The probe arm of a micropositioner is fixed to this plate, which the user presets in height and then clamps.

- Carriage behind it: a vertical tongue 29.9 mm wide and 35 mm high, standing 4.8 mm proud of its side faces. An M3 thread lies in its middle, 11 mm below the tongue's centre (the datum for heights is this thread).
- Preset range at least 12 mm, without tilting the arm. The clamp screw is an M3 cap screw, head 5.5 x 3 mm.
- The thread can come as low as 38.2 mm above the platen, which the plate must not touch.
- Arms have a 4 mm round shank with a key, which needs a slot 1.7 mm wide and 3 mm deep reaching 3.6 mm from the shank's axis. Users want five places for it: one high in the middle, and a high and a low one at each side.
- A cable clip goes on either side with one M3 screw.
- Arm load 2 N; clean room air, wiped with alcohol. Quantity 200 a year.

Height must change without tilt, so the plate straddles the tongue. Two lips 4.5 mm deep and 30 mm apart leave 0.05 mm a side, and at least 27 mm of their length stays on the tongue. They stop short of the carriage's side faces, so the plate clamps flat on the tongue.

It is milled from C45, 35 x 57.5 mm and 5.5 mm thick, and nickel plated. The clamp slot is 18 mm long, which gives an M3 screw 15 mm of travel; a wider slot sinks the head. The lower edge is 29 mm below mid slot, so at its lowest it clears the platen by 38.2 - 29 - 7.5 = 1.7 mm.

Each arm seat is a 4 mm hole with its key slot. An M2.5 set screw reaches it from the nearest edge, opposite the key, and presses the shank towards it. Two M3 holes take the clip. Four small holes and a cable eye open to the lower edge are also there.

The model, in build123d:

```python
"""Faceplate, lying on its back: y is up, from mid slot, where the carriage's thread sits at mid range.

z = 0 is the face that lies on the tongue and z points to the front, so DOWN is towards the tongue.
"""

from build123d import *

DOWN = (0, 0, -1)
RIGHT = (1, 0, 0)
CUT = Mode.SUBTRACT
HANGS = (Align.CENTER, Align.CENTER, Align.MAX)
WIDTH = 35
HALF = WIDTH / 2
CHANNEL = 15
FACE_T, FACE_TOP, FACE_BOTTOM, FACE_CORNER = 5.5, 28.5, -29, 2.5
LIP_H, LIP_END = 4.5, -13
CLAMP_SINK = 3
ADJUST = 15
ARM_D, KEY_DEPTH = 4, 3
ARM_SEATS = [(0, 15, -90), (-11.5, 10, 0), (11.5, 10, 180), (-11.5, -18, 0), (11.5, -18, 180)]  # x, y, way of the key
SMALL_HOLES = [(-8.5, 25.3), (8.5, 25.3), (-6, -24), (6, -24)]
CLIP_HOLES = [(-12, -2.5), (12, -2.5)]
CABLE_EYE = (-11.5, -24.5)


def block(x, y, z, mode=Mode.ADD):
    with Locations((min(x), min(y), min(z))):
        Box(*(abs(b - a) for a, b in (x, y, z)), align=Align.MIN, mode=mode)


def at(point, way):
    return Plane(point, z_dir=way).location


def holes(face, points, d, depth):
    with Locations(*[at(p, face) for p in points]):
        Cylinder(d / 2, depth, align=HANGS, mode=CUT)


def prism(plane, corners, height, mode=Mode.ADD):
    """Extrudes a polygon; a corner's third number is its radius."""
    with BuildSketch(plane) as outline:
        Polygon(*[c[:2] for c in corners], align=None)
        for u, v, radius in (c for c in corners if len(c) == 3):
            fillet(outline.vertices().sort_by_distance((u, v))[0], radius)
    extrude(outline.sketch, height, dir=plane.z_dir, mode=mode)


low = FACE_BOTTOM + FACE_CORNER
with BuildPart() as plate:
    prism(Plane.XY, [(-HALF, low), (FACE_CORNER - HALF, FACE_BOTTOM), (HALF - FACE_CORNER, FACE_BOTTOM), (HALF, low),
                     (HALF, FACE_TOP), (-HALF, FACE_TOP)], FACE_T)
    for side in (-1, 1):
        block((side * CHANNEL, side * HALF), (LIP_END, FACE_TOP), (-LIP_H, 0))
    for width, depth in ((3.4, FACE_T), (6, CLAMP_SINK)):
        with BuildSketch(Plane.XY.offset(FACE_T)):
            SlotOverall(ADJUST + width - 0.4, width, rotation=90)
        extrude(amount=-depth, mode=CUT)
    for x, y, turn in ARM_SEATS:  # keyed seats for the probe arm, each with a set screw from the nearest edge
        seat = Pos(x, y, FACE_T) * Rot(0, 0, turn)
        with BuildSketch(seat), Locations((ARM_D / 2, 0)):
            SlotOverall(3.2, 1.7)
        extrude(amount=-KEY_DEPTH, mode=CUT)
        with Locations(seat):
            Hole(ARM_D / 2)
            holes(RIGHT, [(0, 0, -FACE_T / 2)], 2.5, HALF)
    holes(DOWN, SMALL_HOLES, 2, FACE_T)
    holes(DOWN, CLIP_HOLES, 3, FACE_T)
    holes(DOWN, [CABLE_EYE], 6, FACE_T)
    block((CABLE_EYE[0] - 1.3, CABLE_EYE[0] + 1.3), (FACE_BOTTOM, CABLE_EYE[1]), (0, FACE_T), CUT)

result = plate.part
```
